The steel cover of a server power supply is earthed, and mains parts come within 2 mm of it, so this part must keep them apart over y 41 to 124, but on the right wall only from y 73; forward of that, mains parts stay 6.7 mm or more from the wall and the latch leaf. Dimensions are in mm from the case's lower left front corner (x right, y back, z up): the cover's inner faces are a left lip at x 1.6, down to z 31.2, a top at z 39.6 and a right wall at x 67.2, where the base's own wall rises to z 8 and a latch leaf, which moves inward, reaches back to y 66. Thread collars of 3.3 stand on the lip at y 36, 124.5 and 168, z 34.7; an insulating film stands on the base's left wall up to z 30.8, and the yearly quantity is 200,000.

Lip, top and right wall are lined by one piece of 0.4 mm flame-retardant polycarbonate. It is self-adhesive, cut on a steel-rule die and folded twice, so there is no seam at either corner.

On the left it does not stop with the lip. It hangs on to z 26 and overlaps the base's film by 4.8 mm, so the gap between lip and base is not a straight path to steel. The adhesive must stop at the lip's edge, z 31.2: the 5.2 mm that hang below it are only 0.4 mm from the base's film and would stick to it.

On the right it ends at z 8.4, above the base's wall. The latch leaf must lie flat on the steel and move, so the right side is cut away forward of y 68.

The film runs from y 31.5 to 163, past the parts that come closest, at both ends. Two 3.7 mm holes clear the collars at y 36 and 124.5; the third collar lies behind the film.

The part in CadQuery (millimetres):

```python
"""Lid film. A folded film that lines the cover"""

import cadquery as cq

WIDTH = 68
HEIGHT = 40.4
SHEET = 0.8
CORNER = 2 * SHEET
KERB = 8
LIP_SCREWS = [(y, 34.7) for y in (36, 124.5, 168)]
CASE_THREAD = 2.5
FILM = 0.4
LID_FILM_Y = (31.5, 163)
SKIRT_Z = 26
ARM_END = 66

# outer faces of the film
left, right, top = CORNER, WIDTH - SHEET, HEIGHT - SHEET

# each bend has an inner radius of FILM
film = (
    cq.Workplane("XZ", origin=(0, LID_FILM_Y[0], 0))
    .moveTo(left, SKIRT_Z)
    .lineTo(left, top - 2 * FILM)
    .tangentArcPoint((2 * FILM, 2 * FILM))
    .lineTo(right - 2 * FILM, top)
    .tangentArcPoint((2 * FILM, -2 * FILM))
    .lineTo(right, KERB + 0.4)
    .lineTo(right - FILM, KERB + 0.4)
    .lineTo(right - FILM, top - 2 * FILM)
    .tangentArcPoint((-FILM, FILM))
    .lineTo(left + 2 * FILM, top - FILM)
    .tangentArcPoint((-FILM, -FILM))
    .lineTo(left + FILM, SKIRT_Z)
    .close()
    .extrude(-(LID_FILM_Y[1] - LID_FILM_Y[0]))
)

arm_gap = (
    cq.Workplane("XY", origin=(WIDTH - CORNER - FILM, 0, 0))
    .box(CORNER + FILM, ARM_END + 2, HEIGHT, centered=False)
)
screw_holes = (
    cq.Workplane("YZ", origin=(CORNER, 0, 0))
    .pushPoints(LIP_SCREWS[:2])
    .circle((CASE_THREAD + SHEET + 0.4) / 2)
    .extrude(FILM)
)

result = film.cut(arm_gap).cut(screw_holes)
```
